Our 950 kg oil-filled transformer stands on two runners that lie across the tank, under its flat floor. Please design the runner; we need 2,400 a year.

Measure from the middle of its length. The floor covers it for 203 mm either way. At 275 either way, one M12 bolt holds a wheel fork up against the runner's underside. The fork is 60 × 60 in plan, and crews must be able to refit it a quarter turn round. Its wheel is 100 in diameter, with the axle 79 below the fork's top face. With the wheels off, the unit is anchored through 14 mm holes at 315 either way.

On uneven rails two diagonal wheels may carry everything, which is 4.7 kN each. It stays outdoors for decades.

The wheel sits 72 mm beyond the floor's edge, so the runner is a short cantilever there. A channel 80 × 40 × 5, open downward, has a section modulus of about 3,900 mm³: 4,700 × 72 / 3,900 = 87 MPa, well within S235. A flat bar 80 × 5 has only 333 mm³ and would bend.

The fork goes inside the channel. It is 70 wide between the flanges, and the inside bend radius of 5 leaves 60 of flat, so the fork seats either way round. When the fork is turned, the wheel crosses under the flanges. At 40 deep they clear it by 6 mm; at 50 they would touch it.

The length of 670 leaves 13 mm of steel beyond each anchor hole. The laser cuts the outline and all four holes, 13.5 for the forks and 14 for the anchors. Two bends on the brake finish the shape. The runner is welded to the floor and painted with the tank.

CAD program (FreeCAD, mm):

```python
"""Base channel."""

import FreeCAD as App
import Part
from FreeCAD import Vector

CLEAR = {5: 5.5, 6: 6.6, 8: 9, 10: 11, 12: 13.5, 16: 17.5}
GAUGE = 550
CHANNEL_W, CHANNEL_H, CHANNEL_T, CHANNEL_L = 80, 40, 5, 670
ANCHOR_D, ANCHOR_PITCH = 14, 630


def rounded_block(width, top, radius):
    """A block as long as the channel, from its feet up to top, with its long top edges rounded."""
    block = Part.makeBox(width, CHANNEL_L, top + CHANNEL_H, Vector(-width / 2, -CHANNEL_L / 2, -CHANNEL_H))
    edges = [e for e in block.Edges
             if abs(e.CenterOfMass.y) < 0.001 and abs(e.CenterOfMass.z - top) < 0.001]
    return block.makeFillet(radius, edges)


outside = rounded_block(CHANNEL_W, 0, 2 * CHANNEL_T)
inside = rounded_block(CHANNEL_W - 2 * CHANNEL_T, -CHANNEL_T, CHANNEL_T)
part = outside.cut(inside)

holes = []
for pitch, diameter in ((GAUGE, CLEAR[12]), (ANCHOR_PITCH, ANCHOR_D)):
    for y in (-pitch / 2, pitch / 2):
        holes.append(Part.makeCylinder(diameter / 2, 3 * CHANNEL_T, Vector(0, y, -2 * CHANNEL_T)))

result = part.cut(holes).removeSplitter()
Part.show(result)
```
